Bottom half of a 120 g toy quadcopter's body: four arms at 90°, nose midway between two. Datum: body centre, seam plane z = 0; r runs along an arm.
- Upper half: meets at the seam. Its 3.8 mm bosses end at z = 2 (r 58.5) and z = 6.5 (9 mm fore and aft, 23.8 mm sideways).
- Drives, axis r 115: ring with 19.8 mm spigot, seated at z = −4.1; 3.8 mm spigot at r 94, tip at the same height. An 18.5 mm gear turns down to z = −8, and its 3.5 mm pinion, at r 104.6, down to z = −9.7.
- Legs: flat tops at z = −16, r 33 to 51; 2.7 mm peg at r 48, 2 mm screw at r 42. One leg may push up with 30 N at r 80.
- Battery door: opening 49.5 x 38 mm in the belly at z = −15. Its 2.4 mm hinge pins lie on the shell's floor, 22.3 mm forward.
- Battery tray: holds those pins down. Its two ears, 23.6 mm sideways, sit on 3.8 mm bosses that end at z = −4.5; 1.7 mm screws.
- Lamp lenses: 23 x 6 mm, centred on r 77.
- Pairs of 0.8 mm leads along each arm.
- Guards: a 1.7 mm screw comes down into each pod's tip at r 127.
- Camera socket: 5.5 x 3.2 mm, through the belly 15.6 mm forward and 21.8 mm to the left.
- Power switch: 8.5 x 3.7 x 3.5 mm, at the seam in the tail; its 2 x 1.5 mm lever slides 2 mm sideways.
- Dry use. 100,000 a year.

The shell must be light, stiff and full of exact seats, so it is one ABS moulding with 0.9 mm walls. Everything inside draws straight up or down, so that the tool needs no slides. For this, the guard screw's boss at each pod's tip changes its taper at the wall: outside it widens by 1° toward the seam, and inside it narrows by 1°. If it widened on both sides of the wall, it would catch on the core by 0.07 mm a side.

- **Joint to the upper half:** each boss drops into a socket 1 mm deep. Play is 0.15 mm a side at the centre, which locates the halves, and 0.25 mm at mid arm, which leaves room for unequal shrinkage. Screws come up through 4.1 mm wells. Horns on the cross ribs stand 1.5 mm above the seam and guide the upper half on.
- **Leads:** three ribs in each arm have forks 1.5 mm wide, which hold a pair below the seam, away from the bosses.
- **Legs:** a flat blister, 24 x 10 mm, gives each leg a level seat below the curved arm. The 30 N presses on the blister's outer end and pulls on a screw boss; a peg socket keeps the leg from turning.
- **Gears:** a low rim leaves 1 mm round each gear and drops to a bumper at the pod's tip.

The part in CadQuery (millimetres):

```python
"""Lower shell. Here z is the height above the ground under the legs: the seam, z = 0 in the brief, lies at SEAM_Z = 82.5.
The arms run along x and y; u runs from the body's centre to the nose and v to the left."""

import math
import cadquery as cq

ROTOR_R = 115
NOSE = 225  # heading of the nose from +x
BELLY_Z = 67.5
SEAM_Z = 82.5
WALL, THIN = 0.9, 1  # shells, small mouldings
DRAFT, SEAT_DRAFT = 1, 0.6  # degrees, on walls and in holes that grip
FLOOR_Z = BELLY_Z + WALL
PLAY, LEAD_IN = 0.1, 0.3  # between mouldings that only locate each other; chamfer on spigots and sockets
POD_R, POD_FLOOR_Z = 13, 77.5
OUTLINE = [(24, 24, 7), (29, 20, 7), (36, 16.6, 6.8), (46, 13.8, 6.2), (59, 11.4, 5.2), (73, 9.7, 4.2),
           (86, 8.7, 3.4), (95, 8.6, 2.8), (101, 9.6, 2.2), (106, 11.2, 1.6), (110.5, 12.5, 1.2),
           *[(ROTOR_R + POD_R * math.sin(math.radians(a)), POD_R * math.cos(math.radians(a)), 1.1) for a in (0, 22.5, 45, 67.5, 90)]]  # x, y, lean
KEEL = [(31, BELLY_Z), (42, 68.4), (62, 71.4), (74, 73.4), (86, 74.9), (97, 76.2), (106, POD_FLOOR_Z)]  # radius, height
FULLNESS = (0.07, 0.62)  # control point of a flank, as shares of its lean and of its height
PAD_X, PAD_W, PAD_Z, PAD_SLOPE = (32, 56), 10, 66.5, 50  # blister that carries a leg
LOWER_VENTS = ((60, 62.5, 65), 7.2, 3)
VENT_W, VENT_SLANT, VENT_RUN = 1, 10, 0.17  # width, degrees off square, fall of y along x; cored along the mould's pull
RIM_Z, RIM_R, RIM_TAIL = 73.6, 11.2, (-12, 5.5)  # rim round the gears; its small end: x, radius
BUMPER_Z, BUMPER_W, BUMPER_TIP = 69.3, 12, 2.8
LUG_X, LUG_D, LUG_Z = 12, 5, 76.5  # boss on the tip of a pod
PILOT = 1.35
CLEAR = 1.9
LEG_PILOT = 1.6
BOSS_D, WELL_D, WELL_BOSS_D, SOCKET_H = 3.8, 4.1, 6.1, 1
CENTRE_SCREW = (9, 23.8, 89)  # u, v, floor of the socket in which the two bosses meet
ARM_SCREW = (58.5, 84.5)  # x, the same floor
NECK_SCREW = (94, 78.4)  # this socket takes the spigot under the motor holder's ear, which clocks the holder
SOCKET_PLAY = (0.15, 0.25, 0.15)  # a side, for these three: the centre locates the shells, and the arms leave room for unequal shrinkage
LOWER_RIBS = ((46, 71.5), (58, 79.3), (73, 78.2), (NECK_SCREW[0], 79.3))  # x, top edge
RIB, HORN_W, HORN_H = 0.9, 1.3, 1.5  # the horns of the lower ribs guide the upper shell onto the seam
FORKS = [x for x, _ in LOWER_RIBS[1:]]  # these ribs have a fork beside each horn
FORK_W, FORK_Z = 1.5, 80.4  # it grips a pair of leads below the seam and away from the bosses: width, floor
RING_Z = POD_FLOOR_Z + WALL
LEG_SCREW_X, LEG_PEG_X, LEG_PEG, LEG_BOSS_D, LEG_BOSS_Z = 42, 48, (2.8, 3.5), 4.4, 73  # the screw stands midway between heel and toe
LENS_X, LENS_L, LENS_W, LENS_Z = 77, 23, 6.2, 78.3  # LENS_Z: top of the collar that it rests on
STRIP_Z = LENS_Z + THIN
BAY_U = (-25, 24.5)
BAY_V = 19
BAY_Z = 78
TRAY_EAR_V = 23.6
PIN_D = 2.4
CRADLE_V, CRADLE_H = (20.6, 21.8), 2.4  # the door's pins lie in cradles on the floor until the tray holds them down
HINGE_Z = FLOOR_Z + PIN_D / 2 + PLAY / 2
KNUCKLE_R = HINGE_Z - BELLY_Z
HINGE_U = BAY_U[1] - KNUCKLE_R - PLAY
SIGNAL_JACK = (1.25, 3, 3.2, 4.2)
SWITCH = (8.5, 3.7, 3.5)
SWITCH_U = -32.3
SWITCH_LEVER = (2, 1.5, 4)
SWITCH_TRAVEL = 2
SWITCH_SLOT = (SWITCH_LEVER[0] + SWITCH_TRAVEL + 1, SWITCH_LEVER[1] + 1)
CAMERA_JACK, CAMERA_JACK_RIDGE = (15.6, BAY_V + 2.8), (0.7, 1)  # socket in the belly; the ridge that it hangs by: how proud, height


def sloped(degrees, length):
    return math.tan(math.radians(degrees)) * abs(length)


def quartered(a, b):
    return [(a, b), (-a, b), (-a, -b), (a, -b)]


def placed(part, places):
    """Copies of a part, one at each place."""
    return cq.Workplane(obj=cq.Compound.makeCompound([part.val().moved(place) for place in places]))


def taper(d, tip_z, root_z, draft=DRAFT):
    """A drafted boss or cored hole along z, d across at its tip."""
    rise = root_z - tip_z
    return cq.Workplane(obj=cq.Solid.makeCone(d / 2, d / 2 + sloped(draft, rise), abs(rise),
                                              cq.Vector(0, 0, tip_z), cq.Vector(0, 0, math.copysign(1, rise))))


def bore(d, z0, z1):
    return cq.Workplane(origin=(0, 0, z0)).circle(d / 2).extrude(z1 - z0)


def rib(xs, ys, tip_z, root_z):
    """A drafted rib or pocket along z, xs by ys at its tip."""
    grow = 2 * sloped(DRAFT, root_z - tip_z)
    length, width = abs(xs[1] - xs[0]), abs(ys[1] - ys[0])
    tip = cq.Workplane(origin=(sum(xs) / 2, sum(ys) / 2, tip_z)).rect(length, width)
    return tip.workplane(offset=root_z - tip_z).rect(length + grow, width + grow).loft(ruled=True)


def drafted(plan, tip_z, root_z):
    """A drafted extrusion along z of an outline that is its size at the tip."""
    root = plan.offset2D(sloped(DRAFT, root_z - tip_z))
    return root.extrude(tip_z - root_z, taper=DRAFT).translate((0, 0, root_z))


def lead_in(d, mouth_z, depth):
    """A cone of 45 degrees, d across at the mouth of a bore that opens upward."""
    return taper(d - 2 * depth, mouth_z - depth, mouth_z, draft=45)


def spigot(d, tip_z, root_z):
    """A drafted boss with a lead-in on its tip."""
    edge = math.copysign(LEAD_IN, root_z - tip_z)
    return taper(d, tip_z + edge, root_z).union(taper(d - 2 * LEAD_IN, tip_z, tip_z + edge, draft=45))


def teardrop(big, small_x, small):
    """Two circles and their tangents; the first lies at the origin."""
    cos = (big - small) / small_x
    sin = math.sqrt(1 - cos * cos)
    way = math.copysign(1, small_x)
    return (
        cq.Workplane()
        .moveTo(big * cos, big * sin)
        .threePointArc((-way * big, 0), (big * cos, -big * sin))
        .lineTo(small_x + small * cos, -small * sin)
        .threePointArc((small_x + way * small, 0), (small_x + small * cos, small * sin))
        .close()
    )


def profile(points):
    return cq.Workplane("XZ").spline(points, tangents=[(1, 0), (1, 0)])


def crossing(edge, x):
    """The point at which a curve that comes in from a pod meets the plane at x."""
    beyond = cq.Solid.makeBox(300, 300, 300, cq.Vector(x, -150, -150))
    return min(edge.intersect(beyond).Vertices(), key=lambda v: v.X)


def height(r):
    if not KEEL[0][0] < r < KEEL[-1][0]:
        return KEEL[0 if r <= KEEL[0][0] else -1][1]
    return crossing(profile(KEEL).val(), r).Z


def turned(inward):
    """The keel, revolved."""
    points = [(r, z + inward) for r, z in KEEL]
    far, base = ROTOR_R + 2 * POD_R, SEAM_Z + 2
    return (
        profile(points)
        .polyline([(far, points[-1][1]), (far, base), (0, base), (0, points[0][1])], includeCurrent=True)
        .close()
        .revolve(360, (0, 0, 0), (0, 1, 0))
        .rotate((0, 0, 0), (0, 0, 1), 45)
    )


def contour(t, inward, z=None):
    """The line along a flank, from pod to pod, at the share t of the way from the seam to the keel."""
    plan = [cq.Vector(x, y, 0) for x, y, _ in OUTLINE]
    chords = [b - a for a, b in zip(plan, plan[1:])]
    ways = [cq.Vector(1, -1, 0), *(a * a.Length ** -2 + b * b.Length ** -2 for a, b in zip(chords, chords[1:])), cq.Vector(0, -1, 0)]
    points = []
    for spot, way, (_, _, lean) in zip(plan, ways, OUTLINE):
        into = cq.Vector(way.y, -way.x, 0).normalized()
        rise = abs(height(round((spot + into * lean).Length, 1)) - SEAM_Z)
        u, h = (size * (2 * t * (1 - t) * f + t * t) for size, f in zip((lean, rise), FULLNESS))
        du, dh = (size * (f * (1 - 2 * t) + t) for size, f in zip((lean, rise), FULLNESS))
        u, h = u + inward * dh / math.hypot(du, dh), h - inward * du / math.hypot(du, dh)
        points.append(spot + into * u + cq.Vector(0, 0, SEAM_Z - h if z is None else z))
    points = points[::-1] + [cq.Vector(p.y, p.x, p.z) for p in points[1:]]
    steps = [c.Length for c in chords[::-1] + chords]
    pace = (points[1] - points[0]).Length / steps[0]
    return cq.Edge.makeSpline(points, tangents=[cq.Vector(0, pace, 0), cq.Vector(-pace, 0, 0)],
                              parameters=[sum(steps[:k]) for k in range(len(points))], scale=False)


def horn_y(x):
    """The outer face of a rib's horn, just inside an arm's wall."""
    return round(crossing(contour(0, 0, SEAM_Z), x).Y, 1) - WALL - 3 * PLAY


def four(shape):
    return [shape.rotate(cq.Vector(0, 0, 0), cq.Vector(0, 0, 1), 90 * k) for k in range(4)]


def half_body(inward=0):
    """Flanks lofted through their contours and trimmed by the keel. A room runs past the seam."""
    rim = contour(-0.04 * bool(inward), inward, SEAM_Z + 0.5 * bool(inward))
    rings = [rim, *(contour(t, inward) for t in (0.3, 0.6, 0.9, 1.2))]
    lid = contour(1.2, inward, SEAM_Z - 25)
    flank = cq.Solid.makeLoft([cq.Wire.assembleEdges([ring]) for ring in rings]).Faces()[0]
    band = cq.Face.makeRuledSurface(rings[-1], lid)
    ends = [cq.Face.makeFromWires(cq.Wire.assembleEdges(four(edge))) for edge in (rim, lid)]
    flanks = cq.Solid.makeSolid(cq.Shell.makeShell([*four(flank), *four(band), *ends])).fix()
    return cq.Workplane(obj=flanks).intersect(turned(inward))


BODY = cq.Location((0, 0, 0), (0, 0, 1), NOSE)  # from u, v to x, y
ARMS = [cq.Location((0, 0, 0), (0, 0, 1), 90 * k) for k in range(4)]
TRAY_EARS = [cq.Location((0, v, 0)) for v in (TRAY_EAR_V, -TRAY_EAR_V)]
SCREW_SETS = [([BODY * cq.Location((u, v, 0)) for u, v in quartered(*CENTRE_SCREW[:2])], CENTRE_SCREW[2]),
              *(([arm * cq.Location((x, 0, 0)) for arm in ARMS], z) for x, z in (ARM_SCREW, NECK_SCREW))]  # places, floor of their sockets


def lower_body(inward=0):
    """The lower half with the four blisters for the legs."""
    less = 2 * inward * math.tan(math.radians(45 - PAD_SLOPE / 2))
    length, width = PAD_X[1] - PAD_X[0] - less, PAD_W - less
    blister = (
        cq.Workplane(origin=(sum(PAD_X) / 2, 0, PAD_Z + inward))
        .slot2D(length, width)
        .workplane(offset=8)
        .center(3, 0)
        .slot2D(length + 12, width + 6)
        .loft(ruled=True)
    )
    return half_body(inward).union(placed(blister, ARMS))


def vents(xs, y, length):
    """The slots on both flanks of one arm."""
    slots = cq.Workplane(origin=(0, 0, SEAM_Z - 2))
    for hand in (1, -1):
        slots = slots.pushPoints([(x, hand * (y - (x - xs[1]) * VENT_RUN)) for x in xs]).slot2D(length, VENT_W, hand * (90 + VENT_SLANT))
    return slots.extrude(-14)


def jack_size(pins):
    pitch, ends, width, tall = SIGNAL_JACK
    return ends + pitch * (pins - 1), width, tall


# round the gears, dropping to a bumper at the tip
skirt = (
    cq.Sketch()
    .polygon([(-POD_R, SEAM_Z), (-POD_R, RIM_Z), (-BUMPER_W / 2, RIM_Z), (-BUMPER_TIP / 2, BUMPER_Z + PLAY), (BUMPER_TIP / 2, BUMPER_Z + PLAY),
              (BUMPER_W / 2, RIM_Z), (POD_R, RIM_Z), (POD_R, SEAM_Z), (-POD_R, SEAM_Z)])
    .vertices("not(<X or >X)")
    .fillet(2)
)
rim = (
    drafted(teardrop(RIM_R, *RIM_TAIL), BUMPER_Z, POD_FLOOR_Z + WALL / 2)
    .intersect(cq.Workplane("YZ").placeSketch(skirt).extrude(2 * POD_R, both=True))
    .cut(cq.Workplane().box(2 * POD_R, 2 * POD_R, RIM_Z - BUMPER_Z, centered=(False, True, False)).translate((-2 * POD_R, 0, BUMPER_Z)))
)

ribs = drafted(cq.Workplane().center(LENS_X, 0).slot2D(LENS_L + 2 * THIN + PLAY, LENS_W + 2 * THIN + PLAY), LENS_Z, PAD_Z)
for x, z in LOWER_RIBS:
    outer, top = horn_y(x), SEAM_Z + HORN_H
    half, inner = [(19, PAD_Z), (19, SEAM_Z - 1), (outer, SEAM_Z - 1), (outer - 2 * PLAY, top)], outer - HORN_W
    if x in FORKS:
        prong, lean, mouth = inner - FORK_W, sloped(SEAT_DRAFT, top - FORK_Z), top - 2 * LEAD_IN
        half += [(inner + LEAD_IN, top), (inner + lean, mouth), (inner, FORK_Z), (prong, FORK_Z), (prong - lean, mouth), (prong - LEAD_IN, top),
                 (prong - THIN, top), (prong - THIN - sloped(DRAFT, top - z), z)]
    else:
        half += [(inner, top), (inner - sloped(20, STRIP_Z - z), z)]
    outline = cq.Workplane("YZ", origin=(x, 0, 0)).polyline(half + [(-y, h) for y, h in half[::-1]]).close()
    ribs = ribs.union(rib((x - RIB / 2, x + RIB / 2), (-20, 20), top, PAD_Z).intersect(outline.extrude(2, both=True)))
for x, d in ((LEG_SCREW_X, LEG_BOSS_D), (LEG_PEG_X, LEG_PEG[0] + 2 * WALL + 2 * PLAY)):
    ribs = ribs.union(taper(d, LEG_BOSS_Z, PAD_Z).translate((x, 0, 0)))

centre = placed(spigot(BOSS_D, BAY_Z, BELLY_Z), TRAY_EARS)
half, top = PIN_D / 2 + PLAY, FLOOR_Z + CRADLE_H
seat = [(half, FLOOR_Z), (half + sloped(DRAFT, CRADLE_H), top - 1), (half + 0.5, top)]
groove = (
    cq.Workplane("XZ")
    .polyline([(HINGE_U + u, z) for u, z in seat] + [(HINGE_U - u, z) for u, z in seat[::-1]])
    .close()
    .extrude(CRADLE_V[1] + 1, both=True)
)
for hand in (1, -1):
    cradle = rib((HINGE_U - half - THIN - LEAD_IN, HINGE_U + half + THIN + LEAD_IN), (hand * CRADLE_V[0], hand * CRADLE_V[1]), top, PAD_Z)
    centre = centre.union(cradle.cut(groove))
length, width, tall = jack_size(3)
centre = centre.union(
    rib((-length / 2 - THIN - PLAY, length / 2 + THIN + PLAY), (-width / 2 - THIN - PLAY, width / 2 + THIN + PLAY), BELLY_Z + tall - CAMERA_JACK_RIDGE[1], BELLY_Z)
    .translate((*CAMERA_JACK, 0))
)
back, side = SWITCH_U + SWITCH[2] + PLAY, SWITCH[0] / 2 + PLAY  # the switch's cradle
centre = centre.union(rib((SWITCH_U - 4, back), (-RIB / 2, RIB / 2), SEAM_Z - SWITCH[1] / 2, BELLY_Z))
for hand in (1, -1):
    centre = centre.union(rib((SWITCH_U - 4, back + THIN), (hand * side, hand * (side + THIN)), SEAM_Z - PLAY, BELLY_Z))
    centre = centre.union(rib((back, back + THIN), (hand * (side - THIN), hand * (side + THIN)), SEAM_Z + HORN_H, BELLY_Z))

inside = placed(ribs, ARMS).union(placed(centre, [BODY]))
for places, z in SCREW_SETS:
    inside = inside.union(placed(taper(WELL_BOSS_D, z + SOCKET_H, PAD_Z), places))
# all that lies inside the lower shell or above its seam
room = lower_body(WALL / 2).union(cq.Workplane().box(300, 300, 40, centered=(True, True, False)).translate((0, 0, SEAM_Z)))
inside = inside.intersect(room)

openings = (
    drafted(teardrop(RIM_R - WALL, RIM_TAIL[0], RIM_TAIL[1] - WALL), RING_Z + PLAY, BUMPER_Z - 1)
    .translate((ROTOR_R, 0, 0))
    .union(bore(PILOT, LUG_Z + WALL, SEAM_Z + 1).translate((ROTOR_R + LUG_X, 0, 0)))
    .union(drafted(cq.Workplane().center(LENS_X, 0).slot2D(LENS_L, LENS_W), BELLY_Z + 2, LENS_Z + 1))
    .union(bore(LEG_PILOT, PAD_Z - 1, LEG_BOSS_Z + 1).translate((LEG_SCREW_X, 0, 0)))
    .union(taper(LEG_PEG[0], LEG_BOSS_Z + 1, PAD_Z - 1, draft=SEAT_DRAFT).translate((LEG_PEG_X, 0, 0)))
    .union(vents(*LOWER_VENTS))
)

lug = taper(LUG_D, LUG_Z, SEAM_Z).edges("<Z").fillet(1.5)
lug_core = taper(LUG_D - 0.2, SEAM_Z, POD_FLOOR_Z + WALL / 2)  # inside the wall the lug narrows toward the seam, so that the core draws
shell = (
    lower_body()
    .union(placed(rim.translate((ROTOR_R, 0, 0)), ARMS))
    .union(placed(lug.translate((ROTOR_R + LUG_X, 0, 0)), ARMS))
    .cut(lower_body(WALL))
    .union(inside)
    .union(placed(lug_core.translate((ROTOR_R + LUG_X, 0, 0)), ARMS))
    .cut(placed(openings, ARMS))
)
for (places, z), play in zip(SCREW_SETS, SOCKET_PLAY):
    socket = (
        taper(WELL_D, z - WALL, PAD_Z - 1)
        .union(bore(CLEAR + 2 * PLAY, z - WALL - 1, z + 1))
        .union(bore(BOSS_D + 2 * play, z, z + SOCKET_H))
        .union(lead_in(BOSS_D + 2 * (play + LEAD_IN), z + SOCKET_H, 1.5 * LEAD_IN))
    )
    shell = shell.cut(placed(socket, places))

# battery bay, pilots for the tray, camera jack and the slot for the switch's lever
cutouts = (
    cq.Workplane(origin=(sum(BAY_U) / 2, 0, BELLY_Z))
    .box(BAY_U[1] - BAY_U[0], 2 * BAY_V, 4)
    .union(placed(bore(PILOT, FLOOR_Z + 1, BAY_Z + 1), TRAY_EARS))
    .union(rib((-length / 2 - PLAY, length / 2 + PLAY), (-width / 2 - PLAY, width / 2 + PLAY), BELLY_Z - 0.1, BELLY_Z + tall).translate((*CAMERA_JACK, 0)))
    .union(cq.Workplane(origin=(SWITCH_U + PLAY - 2, 0, SEAM_Z)).box(4, *SWITCH_SLOT))
)
shell = shell.cut(placed(cutouts, [BODY]))

result = shell
```
